This plate sits in a prosthetic wrist between a clevis and a plug body, both 36 mm across. Datum: wrist axis and clevis-side face; y across, z toward the release tab.

- Clamped by M3 screws at (±10.5, ±8); 2 mm dowels at (±12.6, 0).
- An 8 mm thick tongue, centred on y = 0, swings through it, from z = -10.1 to 5.1.
- A flat lock slide runs on the clevis side. Its 1.5 mm pin at (5.85, 3.45) reaches 2.35 mm past the face and moves 3.2 mm toward -z, against a 2.4 mm spring at y = 6.2 whose fixed end is at z = -7.5.
- The plug side backs eight 2.4 mm springs at radius 15.7 mm, up to 14 N each, at 0, 15, 165, 180, 240, 270, 300 and 345° from +y toward +z, and one round a 1.6 mm sliding pin at (6.55, 11.35).
- A 2.6 mm cable, its plug already fitted (it passes an opening of 12 x 6 mm), is gripped at (0, 9) by a 5 mm split bush.

400 needed yearly.

The screws carry the hand's pull past this plate, so it only has to be stiff, flat and light. It is milled from 7075 aluminium, 3.1 mm thick and 36 mm across, with a flat on the tab side.

The window is 8.2 mm wide, 0.1 mm clear of the tongue on each side. Its corners have a radius of 1.3 mm, small enough to miss the tongue's edges at the end of the swing. The cable's plug passes through the same window. A 3.2 mm neck then lets the cable slip sideways into the 5 mm bore, where the split bush is pressed in.

The lock spring lies in a channel 2.6 mm wide and 2.5 mm deep. That clears the end of the slide's pin by 0.15 mm and leaves a 0.6 mm floor, and the slide itself is the lid. Dowel holes are 0.03 mm over size, so the plate drops on. The sliding pin has 0.2 mm of play.

The part in build123d (millimetres):

```python
"""Guide plate. Its clevis-side face is at x = 15.7, and x runs on toward the plug body."""

import math
from build123d import *

RUNNING = 0.03  # play of a pin in a reamed bore
CLEAR = {2: 2.2, 2.5: 2.7, 3: 3.3, 4: 4.3}
DOWEL_D = 2
CLAMP_Z, CLAMP_D, CLAMP_NECK = 9, 5, 3.2  # the cable's strain relief in the guide plate
WRIST_D = 36
TONGUE_T = 8
CLEVIS_END = 15.7
CLEVIS_SCREWS = [(y, z) for y in (-10.5, 10.5) for z in (-8, 8)]
CLEVIS_DOWELS = [(-12.6, 0), (12.6, 0)]
LOCK_PIN = (5.85, 3.45)
LOCK_SLOT_Y = 6.2
LOCK_SLOT_W = 2.6
LOCK_SLOT_END = -7
LOCK_SLOT_DEPTH = 2.5
GUIDE_END, GUIDE_FLAT = 18.8, 13.5
DOG_R = 13.1
DOG_TURN = 60
DOG_TAIL_D = 1.6
DOG_PLAY = 0.2


class Via(tuple):
    """In an outline: a point that an arc passes on its way from the point before to the next."""


def polar(r, angle, centre=(0, 0)):
    return centre[0] + r * math.cos(math.radians(angle)), centre[1] + r * math.sin(math.radians(angle))


def outline(points, place):
    """A closed sketch. A third number rounds a corner; place turns two coordinates into three."""
    spots, stops = [Vector(*place(*p[:2])) for p in points], []
    for k, (p, here) in enumerate(zip(points, spots)):
        if len(p) == 3:
            a, b = (spots[k - 1] - here).normalized(), (spots[(k + 1) % len(spots)] - here).normalized()
            half = math.radians(a.get_angle(b)) / 2
            run, rise = p[2] / math.tan(half), p[2] / math.sin(half) - p[2]
            stops += [(here + a * run, False), (here + (a + b).normalized() * rise, True), (here + b * run, False)]
        else:
            stops.append((here, isinstance(p, Via)))
    edges = []
    for k, (here, via) in enumerate(stops):
        (before, _), (after, arc_next) = stops[k - 1], stops[(k + 1) % len(stops)]
        if via:
            edges.append(Edge.make_three_point_arc(before, here, after))
        elif not arc_next and (after - here).length > 1e-5:
            edges.append(Edge.make_line(here, after))
    return Face(Wire(edges))


def rect(a0, a1, b0, b1, r=0):
    return [(a, b, r) if r else (a, b) for a, b in ((a0, b0), (a1, b0), (a1, b1), (a0, b1))]


def slot(a, b, width):
    way, r = math.degrees(math.atan2(b[1] - a[1], b[0] - a[0])), width / 2
    return [polar(r, way + 90, a), Via(polar(r, way + 180, a)), polar(r, way - 90, a), polar(r, way - 90, b), Via(polar(r, way, b)), polar(r, way + 90, b)]


def along_x(points, x0, x1, mode=Mode.ADD):
    """Extrudes an outline of (y, z)."""
    return extrude(outline(points, lambda y, z: (x0, y, z)), x1 - x0, dir=(1, 0, 0), mode=mode)


def spun(points, at=(0, 0, 0), way=(0, 0, 1), mode=Mode.ADD):
    """Revolves an outline of (radius, distance along the axis)."""
    plane = Plane(at, z_dir=way)
    return revolve(outline(points, lambda r, h: plane.from_local_coords((r, 0, h))), Axis(at, way), mode=mode)


def peg(at, way, d, length, mode=Mode.ADD, end_d=None):
    return spun([(0, 0), (d / 2, 0), ((end_d or d) / 2, length), (0, length)], at, way, mode)


def bore(at, way, d, depth, end_d=None):
    peg(at, way, d, depth, Mode.SUBTRACT, end_d)


X = Vector(1, 0, 0)
CUT = Mode.SUBTRACT
WINDOW_Y = TONGUE_T / 2 + 0.1
GUIDE_WINDOW_Z, GUIDE_WINDOW_R = (-12.3, 6.2), 1.3  # its corners clear the tongue's edges at the stop
DOG = polar(DOG_R, DOG_TURN)

with BuildPart() as part:
    peg((CLEVIS_END, 0, 0), X, WRIST_D, GUIDE_END - CLEVIS_END)
    along_x(rect(-WRIST_D, WRIST_D, GUIDE_FLAT, WRIST_D), CLEVIS_END, GUIDE_END, CUT)
    along_x(rect(-WINDOW_Y, WINDOW_Y, *GUIDE_WINDOW_Z, GUIDE_WINDOW_R), CLEVIS_END, GUIDE_END, CUT)
    along_x(rect(-CLAMP_NECK / 2, CLAMP_NECK / 2, 0, CLAMP_Z), CLEVIS_END, GUIDE_END, CUT)
    bore((CLEVIS_END, 0, CLAMP_Z), X, CLAMP_D, 5)
    # The lock spring's channel has a floor, and the slide's rail is its lid
    along_x(slot((LOCK_SLOT_Y, LOCK_SLOT_END), (LOCK_SLOT_Y, LOCK_PIN[1] + 0.5), LOCK_SLOT_W), CLEVIS_END, CLEVIS_END + LOCK_SLOT_DEPTH, CUT)
    for (y, z), d in [*((at, CLEAR[3]) for at in CLEVIS_SCREWS), *((at, DOWEL_D + RUNNING) for at in CLEVIS_DOWELS), (DOG, DOG_TAIL_D + DOG_PLAY)]:
        bore((CLEVIS_END, y, z), X, d, 5)

result = part.part
```
